The ankle of a walking suit tips sideways about one pin, up to 20° each way. Measure along the pin from the fork's front face.

The fork is 28 mm wide over its arms, with 10 mm bores. Each arm is 3.9 thick. Between them sits a block 18 thick with two PTFE-lined flanged bushes, 10 mm bore, each 9 long. The leg's overhang tilts the pin in its bushes with up to 75 N m at worst. Mud and water get at it. A fitter must be able to pull it with hand tools to take the foot off. Weight at the foot is felt at every step. We need forty a year.

Wet, dirty and running in lined bushes, the pin should be smooth and rustproof, so it is turned from 303 stainless. It measures 9.97 mm, a running fit in the 10 mm bushes.

A 12 mm head, 2 mm high, stops it at one arm. A groove 8 mm across and 1.1 wide takes a standard E-clip beyond the other. From head to groove is 28.1 mm, so the pin keeps up to 0.2 mm of end play, the clip's own included, and it comes out once the clip is off.

A 5 mm bore right through saves a quarter of the shank's weight and only 6% of its bending strength. At 75 N m the fork arms push with 75 / 0.0241 = 3,110 N each. The bending stress stays below 3,110 x 6 / 91 = 205 MPa, which is close to what soft 303 bears. The bushes' edges see 139 MPa. Both are to be tested.

The part in build123d (millimetres):

```python
"""Roll pin."""

from functools import cache
from math import acos, sin, tan
from build123d import *

FORK_W = 28
ROLL_PIN = 10
ROLL_PIN_HOLLOW = 5
ROLL_GROOVE = (8, 1.1)  # diameter and width for a DIN 6799 clip


def corner(before, at, after, r):
    """Start, middle and end of the arc that rounds a corner."""
    a, b = (before - at).normalized(), (after - at).normalized()
    half = acos(a.dot(b)) / 2
    return at + a * (r / tan(half)), at + (a + b).normalized() * (r / sin(half) - r), at + b * (r / tan(half))


def outline(points, r=0, mode=Mode.ADD):
    """A polygon in the open sketch; a point's third number, or r, rounds its corner."""
    flat = [Vector(p[0], p[1]) for p in points]
    radii = [p[2] if len(p) > 2 else r for p in points]
    turns = [corner(flat[k - 1], p, flat[(k + 1) % len(flat)], radii[k]) if radii[k] else (p,) for k, p in enumerate(flat)]
    edges = []
    for last, turn in zip(turns[-1:] + turns, turns):
        if (turn[0] - last[-1]).length > 1e-6:
            edges.append(Edge.make_line(last[-1], turn[0]))
        if len(turn) > 1:
            edges.append(Edge.make_three_point_arc(*turn))
    face = Face(Wire(edges))
    add(face if face.normal_at().Z > 0 else -face, mode=mode)


def turned(profile, mode=Mode.ADD):
    """Revolves (diameter, z) corners about Z."""
    with BuildSketch(Plane.XZ) as half:
        outline([(d / 2, z) for d, z in profile])
    revolve(half.sketch, Axis.Z, mode=mode)


@cache
def make_roll_pin():
    d, z, bore, (groove, wide) = ROLL_PIN - 0.03, -FORK_W - 0.1, ROLL_PIN_HOLLOW, ROLL_GROOVE
    with BuildPart() as pin:
        turned([(bore, z - 3), (d - 1, z - 3), (d, z - 2.5), (d, z - wide), (groove, z - wide), (groove, z), (d, z), (d, 0), (12, 0), (12, 1.5), (11, 2), (bore, 2)])
    return pin.part


result = make_roll_pin()
```
